Where a drone's pod and booms bolt to the wing, a rib inside the wing must pass their loads to the spars. Its datum is the leading edge on the wing's flat underside. The skins round it are a Clark Y section of 315 mm chord, 1 mm thick; the main spar is 40 x 30 mm with 3 mm corners, centred 100 mm aft and 18 mm up; the rear spar is a 10 mm tube, 215 mm aft and 12 mm up. Two M6 bolts with 10.5 mm heads come down from above at 68 and 235 mm aft, and a signal cable crosses near 165 mm aft. The worst load is a pitching moment of 104 N m between the bolts, from one lift rotor at full thrust. An aircraft has four such places, so 240 ribs a year are needed.

Over the 167 mm between the bolts, 104 N m becomes a couple of about 620 N. Bolt heads would sink into nylon or plywood under steady clamping, so the rib is 6061, milled from flat bar.

At 12 mm it is just thicker than the 10.5 mm bolt heads. They sit on flat lands, 31 and 15 mm above the wing's underside, in slots 17 mm wide; the 6.6 mm bolt holes are drilled in a jig.

The outline lies 0.1 mm inside the skins for glue. Both spar openings leave 0.2 mm all round. The main one has 3 mm corners like the spar, which a 6 mm cutter can reach.

The rib ends 255 mm aft, 20 mm behind the rear bolt, since nothing loads it beyond. A window ahead of the front bolt and three holes between the spars save mass; the middle hole, 18 mm across, passes the cable.

The model, in OpenSCAD:

```openscad
// Seat rib. Two carry the pod and one each boom; the web between the bolts takes their pitching moment to the spar.
//
// x runs forward from the leading edge, so that places aft of it are negative; the wing's flat underside is at z = 436.

$fn = 96;

eps = 0.01;
BOND = 0.1;
CLEAR_M6 = 6.6;  // clearance hole
WING_FOIL = [[-20, 0], [-15, 0.12], [-10, 0.42], [-5, 0.93], [-1.25, 1.93], [0, 3.5], [1.25, 5.45], [5, 7.9], [10, 9.6], [20, 11.36],
             [30, 11.7], [40, 11.4], [50, 10.5], [60, 9.15], [70, 7.35], [80, 5.25], [90, 2.9], [100, 0]];
TRAILING_EDGE = 1.2;
SKIN = 1.0;
CHORD = 315;
WING_Z = 436;
HARD_RIB_T = 12;
SPAR_X = -100;
SPAR_Z = 454;
SPAR = [40, 30];
SPAR_R = 3;
REAR_SPAR_X = -215;
REAR_SPAR_Z = 448;
REAR_SPAR_D = 10;
RIB_WINDOW = [[-18, 443], [-56, 441], [-56, 461], [-18, 455]];
HARD_RIB_END = -255;
HARD_RIB_HOLES = [[-139, 454, 16], [-165, 452, 18], [-191, 450, 14]];
SEAT_BOLTS = [[-68, 467], [-235, 451]];  // for pod and booms: x and the height of their lands
CURVE_STEPS = 16;  // facets between two points of the section

// A curve through the given values that never overshoots them.
function smooth(xs, ys, x) =
    let (
        n = len(xs),
        rates = [for (i = [0:n - 2]) (ys[i + 1] - ys[i]) / (xs[i + 1] - xs[i])],
        slopes = [
            rates[0],
            for (i = [1:n - 2])
                let (p = rates[i - 1], q = rates[i])
                (p * q > 0 ? 2 * p * q / (p + q) : 0),
            rates[n - 2]
        ],
        k = min(max(len([for (v = xs) if (v <= x) 1]) - 1, 0), n - 2),
        h = xs[k + 1] - xs[k],
        t = (x - xs[k]) / h
    )
    hermite(ys[k], ys[k + 1], h * slopes[k], h * slopes[k + 1], t);

// A cubic from a to b with the end slopes u and v.
function hermite(a, b, u, v, t) =
    (1 + 2 * t) * pow(1 - t, 2) * a + t * pow(1 - t, 2) * u
    + t * t * (3 - 2 * t) * b + t * t * (t - 1) * v;

FOIL_STATIONS = [for (p = WING_FOIL) sign(p[0]) * sqrt(abs(p[0]) / 100)];
FOIL_HEIGHTS = [for (i = [0:len(WING_FOIL) - 1])
    i < len(WING_FOIL) - 1 ? WING_FOIL[i][1] * CHORD / 100 : TRAILING_EDGE];

// Height of the section at the station t * t of its chord; t is negative on the underside.
function foil_height(t) = smooth(FOIL_STATIONS, FOIL_HEIGHTS, t);

// The last station at which the section inside the wall is still 1.5 high.
function foil_end(wall, end = 1) =
    foil_height(end) - 2 * wall < 1.5 ? foil_end(wall, end - 0.0005) : end;

// The section from the start of its flat underside, round the nose, to the trailing edge.
function foil_points(wall, count = 26) =
    let (start = FOIL_STATIONS[0], end = foil_end(wall))
    [for (k = [0:count])
        let (
            t = start + (end - start) * k / count,
            way = [-2 * CHORD * t, (foil_height(t + 0.01) - foil_height(t - 0.01)) / 0.02],
            along = way / norm(way)
        )
        [-CHORD * t * t - wall * along[1], k == 0 ? wall : foil_height(t) + wall * along[0]]];

// Slope at a of the cubic through four evenly spaced points.
function end_slope(a, b, c, d) = (-11 * a + 18 * b - 9 * c + 2 * d) / 6;

// Slopes of a spline with continuous curvature, from point i to the last.
function spline_slopes(p, last, d, c = 0, i = 1) =
    i == len(p) - 1 ? [last] :
    let (
        c1 = 1 / (4 - c),
        d1 = (3 * (p[i + 1] - p[i - 1]) - d) * c1,
        rest = spline_slopes(p, last, d1, c1, i + 1)
    )
    [d1 - c1 * rest[0], each rest];

// A smooth curve through the points p.
function spline(p) =
    let (
        n = len(p),
        first = end_slope(p[0], p[1], p[2], p[3]),
        last = -end_slope(p[n - 1], p[n - 2], p[n - 3], p[n - 4]),
        m = [first, each spline_slopes(p, last, first)]
    )
    [
        for (i = [0:n - 2], j = [0:CURVE_STEPS - 1])
            hermite(p[i], p[i + 1], m[i], m[i + 1], j / CURVE_STEPS),
        p[n - 1]
    ];

module wing_section(wall) {
    points = foil_points(wall);
    translate([0, WING_Z])
        polygon([each spline(points), [points[len(points) - 1][0], wall]]);
}

// A closed outline through points, its corners rounded by r.
module outline(points, r) {
    offset(r) offset(delta = -r) polygon(points);
}

module oblong(size, r) {
    offset(r) square([size[0] - 2 * r, size[1] - 2 * r], center = true);
}

module rib_profile() {
    difference() {
        wing_section(SKIN + BOND);

        translate([-CHORD - 1, WING_Z - 1])
            square([HARD_RIB_END + CHORD + 1, 50]);

        // spar seats
        translate([SPAR_X, SPAR_Z])
            oblong([SPAR[0] + 4 * BOND, SPAR[1] + 4 * BOND], SPAR_R);
        translate([REAR_SPAR_X, REAR_SPAR_Z])
            circle(d = REAR_SPAR_D + 4 * BOND);

        outline(RIB_WINDOW, 4);
        for (h = HARD_RIB_HOLES)
            translate([h[0], h[1]]) circle(d = h[2]);

        // lands of the seat bolts
        for (b = SEAT_BOLTS)
            translate([b[0], b[1] + 10]) oblong([17, 20], 3);
    }
}

difference() {
    rotate([90, 0, 0])
        linear_extrude(HARD_RIB_T, center = true)
            rib_profile();

    for (b = SEAT_BOLTS)
        translate([b[0], 0, WING_Z])
            cylinder(d = CLEAR_M6, h = b[1] - WING_Z + eps);
}
```
